Fans above a laboratory freezer suck air out of the cold room through two openings in its ceiling. One cover over both must keep hands and loose items out of the ducts.

- Openings: each 136 mm wide and 52 mm front to back, centres 360 mm apart on a line across the room.
- Fixing points: M4 threads on that same line, 60 and 268 mm either side of the midpoint between the openings. Their flat heads stand 1 mm below the ceiling.
- A 12 mm test finger must not pass.
- Block as little of the air as possible.
- Load: its own weight and wiping by hand.
- Surroundings: -30 °C and moist air; cleaned warm with detergent or 70% ethanol.
- 1,500 a year; no money for press tools.

A flat plate does this job: it hangs from four screws and carries itself and the press of a wiping hand. I cut it by laser from 1.5 mm 304 stainless, which needs neither tooling nor paint in a room washed with detergent and ethanol.

Over each opening lie five slots, 136 mm long and 8 mm wide. A 12 mm finger can't enter 8 mm. At 11 mm pitch the five span 4 x 11 + 8 = 52 mm, the full depth of the opening, with 3 mm bars between them. Together they open about 5370 of 7070 mm², or 76%.

Wiping sets the thickness of the sheet. A fingertip behind the cloth can press on one bar with 10 N. Held at both ends, the bar then bends under 10 x 136 / 8 = 170 N·mm. In 0.6 mm sheet its section modulus would be 3 x 0.6² / 6 = 0.18 mm³ and the stress about 940 MPa, while 304 yields at about 210 MPa. A bowed bar also pulls like a string, which spares it much of this, but not enough to count on. At 1.5 mm the modulus is 3 x 1.5² / 6 = 1.125 mm³ and the stress about 150 MPa, which the bar bears without that help.

The plate measures 560 x 84 mm. That covers 16 mm of ceiling in front of and behind each opening, and leaves 12 mm beyond the outer screws. The four holes are 4.5 mm for M4. The corners are rounded to 5 mm, so a wiping cloth does not catch. The laser leaves sharp edges that would cut the hand, so all of them, slots included, are broken by 0.2 mm on both faces; the model draws them square.

The model, in FreeCAD:

```python
"""Fan guard.

The midpoint between the openings lies at x = 0, y = 312; the second value in DUCT_YS is not used.
The top face, at z = 0, lies against the flat heads of the fixing points.
"""

import FreeCAD as App
import Part
from FreeCAD import Vector

GUARD_T = 1.5  # the bars bear a wiping fingertip
DUCT_X = 180
DUCT_YS = (312, 752)
DUCT_W = 140
CLEAR = 4.5
GUARD_W, GUARD_SCREWS = 560, [(x, DUCT_YS[0]) for x in (-268, -60, 60, 268)]


def holes(d, places, length=20):
    return [Part.makeCylinder(d / 2, length, Vector(x, y, -length / 2)) for x, y in places]


def slot(x, y, width, height, length=20):
    r = height / 2
    h = width / 2 - r
    z = -length / 2
    edges = [
        Part.LineSegment(Vector(x - h, y - r, z), Vector(x + h, y - r, z)).toShape(),
        Part.Arc(Vector(x + h, y - r, z), Vector(x + h + r, y, z), Vector(x + h, y + r, z)).toShape(),
        Part.LineSegment(Vector(x + h, y + r, z), Vector(x - h, y + r, z)).toShape(),
        Part.Arc(Vector(x - h, y + r, z), Vector(x - h - r, y, z), Vector(x - h, y - r, z)).toShape(),
    ]
    return Part.Face(Part.Wire(edges)).extrude(Vector(0, 0, length))


plate = Part.makeBox(GUARD_W, 84, GUARD_T, Vector(-GUARD_W / 2, DUCT_YS[0] - 42, -GUARD_T))
corners = [e for e in plate.Edges if e.BoundBox.ZLength > GUARD_T / 2]
plate = plate.makeFillet(5, corners)

slots = [
    slot(x, DUCT_YS[0] + 11 * i, DUCT_W - 4, 8)
    for x in (-DUCT_X, DUCT_X)
    for i in range(-2, 3)
]

result = plate.cut(slots + holes(CLEAR, GUARD_SCREWS))
Part.show(result)
```
